- Holds down the front of a robot's cap, where no screw may show. The cap is screwed only at the rear.
- Under the cap runs a steel rail, 18 mm wide and 2 mm thick, which falls 12 degrees towards the front.
- When the cap is fitted, the rail slides forward along its own slope by 9 mm.
- When home, the rail's tip is 154 mm ahead of the robot's middle, and its upper face there is 15 mm above a flat steel plate.
- The plate ends 176 mm ahead of the middle and takes M4 screws from above.
- Load: 50 N upward, when someone tugs at the cap's front rim.
- The cap should not rattle.
- 4,000 a year.

A hook that the rail slides under does the job with no visible screw. It is a Z of 2 mm DC01, laser-cut, bent twice and zinc-plated; 4,000 a year need no die.

The foot reaches to the plate's front edge and has two holes for M4 screws, 14 mm apart. The upright stands just behind it. The lip runs back over the rail at the same 12 degrees, 0.2 mm above it. That gap is play, and bends scatter by as much again, so the keeper alone does not keep the cap from rattling. So the plate's designer is asked for a block of self-adhesive cellular rubber on the plate under the rail, centred 130 mm ahead of the robot's middle: 20 x 18 mm, 24 mm high, 40 kPa at 25%. The plate still lacks this block, and until it has one the cap can rattle. The rail squeezes the block to 18 mm, and it presses the rail up against the lip with 360 x 0.04 = 14 N. The cap comes down with the rail's tip 145 mm ahead of the middle, already past the block's front edge at 140 mm, so the tip can't catch on the rubber as it slides. The lip covers the last 8 mm of the rail, and the 9 mm slide clears that.

The keeper is 28 mm wide, so the 18 mm rail finds it easily. The tug's 50 N and the rubber's 14 N make 64 N at the lip's end, 24 mm from the screws, and the foot sees 1,536 / 12.7 = 121 MPa across its holes. That is the weakest section, and DC01 bears it without bending.

CAD program (build123d, mm):

```python
"""Keeper."""

from math import cos, radians, tan
from build123d import *

CLEAR = {3: 3.4, 3.5: 4.2, 4: 4.5, 5: 5.5, 6: 6.6}  # clearance holes by screw size
CAP_Z, CAP_SLOPE = 964, 12
THIN = 2
TOP_Z = 900
TOP_TOP = TOP_Z + THIN
TOP_FRONT = -176
RAIL_Z = -14
KEEPER_W, KEEPER_Y, KEEPER_HOLES = 28, -160, (14, -170)
Z = Vector(0, 0, 1)
SIDES = (1, -1)  # right, left


def folded(line, t, plane):
    """The section of a bent strip about its middle line, with an inside radius of one thickness."""
    points = [Vector(p) for p in line]
    normals = [Z.cross(b - a).normalized() for a, b in zip(points, points[1:])]
    mitres = [normals[0], *((m + n) / (1 + m.dot(n)) for m, n in zip(normals, normals[1:])), normals[-1]]
    left, right = ([p + m * (s * t / 2) for p, m in zip(points, mitres)] for s in SIDES)
    with BuildSketch(plane) as section:
        Polygon(*right, *reversed(left), align=None)
        for k in range(1, len(points) - 1):
            inner, outer = (left, right) if normals[k - 1].cross(normals[k]).Z > 0 else (right, left)
            for corner, radius in ((inner[k], t), (outer[k], 2 * t)):
                fillet(section.vertices().sort_by_distance(corner)[0], radius)
    return section.sketch


def holes(*rows):
    """A sketch of round holes, from rows of (diameter, places)."""
    with BuildSketch() as sketch:
        for d, places in rows:
            with Locations(*places):
                Circle(d / 2)
    return sketch.sketch


def cap_level(y, w):
    """Height over the top plate of the plane w above the cap's rim."""
    return CAP_Z - TOP_TOP + y * tan(radians(CAP_SLOPE)) + w / cos(radians(CAP_SLOPE))


lip, w = KEEPER_Y + 14, RAIL_Z + THIN / 2 + 0.2  # a rubber block, still to be added on the plate, is to press the rail up through this play
with BuildPart() as part:
    extrude(folded([(TOP_FRONT, THIN / 2), (KEEPER_Y, THIN / 2), (KEEPER_Y, cap_level(KEEPER_Y, w)), (lip, cap_level(lip, w))], THIN, Plane.YZ), KEEPER_W / 2, both=True)
    extrude(holes((CLEAR[4], [(s * KEEPER_HOLES[0] / 2, KEEPER_HOLES[1]) for s in SIDES])), THIN, mode=Mode.SUBTRACT)

result = part.part
```
